Samples leak through the deck of a tube mixer, and its mains supply stands below. It needs a shelter. Datum: drive axis on top of the base plate; x right, y back, z up, in mm.

- The supply fills x -144 to -47, y ±49.5, z 8 to 38. Its terminals are along the rear edge, with wires leaving backwards. It needs air.
- Liquid drips from deck holes round the legs and the post.
- Legs, 22 across, stand at (-143, ±65) up to z 52, with 30 mm rubber mounts above. A 21.8 mm post stands at (-174, 0). The drive begins at x -40.
- The base has M4 threads at (-159.5, ±35).
- Four cable-tie mounts with M4 screws go above the supply, at x -72 and -100, y -30 and 40.
- The base shakes at up to 18 m/s².
- Build rate: 1,200 a year.

Drips come from above and from the left, so the supply gets a roof and a full left wall, while both ends stay open for air. The cover is one piece of 2 mm 5052-H32, laser cut and bent three times.

Its foot is on the left only, because just 2.5 mm remains between the cover and the drive. On that side a 16 mm skirt hangs from the roof and leaves 34 mm open below. The cover weighs about 0.11 kg, so shaking pulls with 0.11 x 18 = 2 N, little for two M4 screws. The foot is cut away round the post with 2.6 mm to spare.

The body is 104 mm long, which leaves 2 mm to each leg. Beside the legs the roof runs on, to y 68 at the back, to shelter the terminals' wires. It lies 10 mm above the supply. Four 5.4 mm holes in it take clinch nuts for the tie mounts.

CAD program (FreeCAD, mm):

```python
"""Supply cover. Foot, wall, roof and skirt, standing on z = 0."""

import FreeCAD as App
import Part
from FreeCAD import Vector

POST_HOLE = 27
CLINCH_HOLE = 5.4
SUPPLY_AT = (-95.5, 0)
COVER_T, COVER_W, COVER_L, COVER_H, COVER_FOOT, COVER_SKIRT = 2, 106, 104, 50, 19, 16
COVER_LEFT = SUPPLY_AT[0] - COVER_W / 2
EAVES_X, EAVES_Y = (-129, -48), (-60, 68)  # the roof runs on between the legs, over the terminals
COVER_SCREWS = [(COVER_LEFT - 11, y) for y in (-35, 35)]
COVER_TIES = [(x, y) for y in (40, -30) for x in (-72, -100)]
POST_X = 174
POSTS = [(-POST_X, 0), (POST_X, 0)]
CLEAR = {3: 3.4, 4: 4.5, 5: 5.5, 6: 6.6, 8: 9}


def edges_at(shape, corners):
    """The edges along y that pass through the given (x, z) corners."""
    return [e for e in shape.Edges
            if e.BoundBox.YLength > COVER_L / 2
            and any(abs(e.CenterOfMass.x - x) < 0.01 and abs(e.CenterOfMass.z - z) < 0.01 for x, z in corners)]


left, right = COVER_LEFT, COVER_LEFT + COVER_W
foot_end = COVER_LEFT - COVER_FOOT
skirt_end = COVER_H - COVER_SKIRT
outer = [(left + COVER_T, 0), (left, COVER_H), (right, COVER_H)]
inner = [(left, COVER_T), (left + COVER_T, COVER_H - COVER_T), (right - COVER_T, COVER_H - COVER_T)]

profile = [(foot_end, 0), outer[0], inner[1], inner[2], (right - COVER_T, skirt_end),
           (right, skirt_end), outer[2], outer[1], inner[0], (foot_end, COVER_T)]
points = [Vector(x, -COVER_L / 2, z) for x, z in profile]
cover = Part.Face(Part.makePolygon(points + points[:1])).extrude(Vector(0, COVER_L, 0))
cover = cover.makeFillet(2 * COVER_T, edges_at(cover, outer))
cover = cover.makeFillet(COVER_T, edges_at(cover, inner))

eaves = Part.makeBox(EAVES_X[1] - EAVES_X[0], EAVES_Y[1] - EAVES_Y[0], COVER_T,
                     Vector(EAVES_X[0], EAVES_Y[0], COVER_H - COVER_T))
eaves = eaves.makeFillet(4, [e for e in eaves.Edges if e.BoundBox.ZLength > COVER_T / 2])
cover = cover.fuse(eaves).removeSplitter()

holes = []
for d, places in ((POST_HOLE, POSTS[:1]), (CLEAR[4], COVER_SCREWS), (CLINCH_HOLE, COVER_TIES)):
    for x, y in places:
        holes.append(Part.makeCylinder(d / 2, COVER_H + 2, Vector(x, y, -1)))

result = cover.cut(holes)
Part.show(result)
```
